Two of these lenses go on each robot, one a side, so 300 a year. Each spreads the light of a row of lamps on a flat black side panel into one even, curved line.

Take the middle of the lamp circle as datum, with x toward the robot's front. There are 18 lamp holes of 5 mm on a 142 mm circle, every 15° from 52.5° round the back to 307.5°. In front, a scanner's slot runs through the panel, 26 mm above and below the x axis; the lens must stay clear of it.

Further back, trolley castors pass 4 mm from the panel's face. All lenses on the panel stand equally proud, so this one too must be thinner than that. It carries no load but is wiped with disinfectant.

Light has to spread between the lamps, so the lens is opal acrylic. It is a flat 2 mm piece, laser-cut, half of the 4 mm that the castors leave. Laser cutting leaves stress in the edges, and the alcohol in many disinfectants would craze them, so the lenses are annealed after cutting: two hours at 80 °C, then slow cooling.

The band is 8 mm wide on the same 142 mm circle, so it covers a 5 mm lamp slot with 1.5 mm to spare on both edges. It is open by 36° each side of the x axis. Its round ends then stay about 12 mm clear of the scanner's slot and still reach 1.5 mm past the ends of the lamp slot.

With 18 separate holes the line isn't even. The lens lies right on the black face, and 2 mm of opal acrylic spreads light only some 2 mm past a hole's edge. Nearly 10 mm of each 13.6 mm gap between holes stays dim, and so do the last 20 mm at both ends: one sees 18 dots. So the panel's designer is asked for a lamp slot in their place, 5 mm wide on the same circle, its round ends centred at 36° and 324°, over lamps no more than 3 mm apart. A 2 mm bridge every 15°, from 45° to 315°, holds the panel together. The bridges fill only the inner half of the panel's 2.6 mm wall, so that light passes over them and the slot's outer half runs on unbroken. A spread of 2 mm then covers the 1.5 mm of lens all round the slot, and the light of neighbouring lamps meets. That 1.5 mm also takes an unbroken line of glue, which is enough for a lens of 7 g.

The outline is the same above and below the axis and the sheet has no front or back, so one piece serves both sides of the robot.

The model, in build123d:

```python
"""Front ring."""

from functools import cache
from build123d import *

RING_D, RING_W, LENS_T = 150, 8, 2
RING_GAP = 36
CUT = Mode.SUBTRACT


def light_ring(open_by, t):
    with BuildPart() as lens:
        with BuildSketch():
            if open_by:
                SlotArc(Edge.make_circle((RING_D - RING_W) / 2, start_angle=open_by, end_angle=360 - open_by), RING_W)
            else:
                Circle(RING_D / 2)
                Circle(RING_D / 2 - RING_W, mode=CUT)
        extrude(amount=t, dir=(0, 0, 1))
    return lens.part


@cache
def make_front_ring():
    """Opal acrylic, laser-cut, then annealed for two hours at 80 °C; covers the panel's 5 mm lamp slot."""
    return light_ring(RING_GAP, LENS_T)


result = make_front_ring()
```
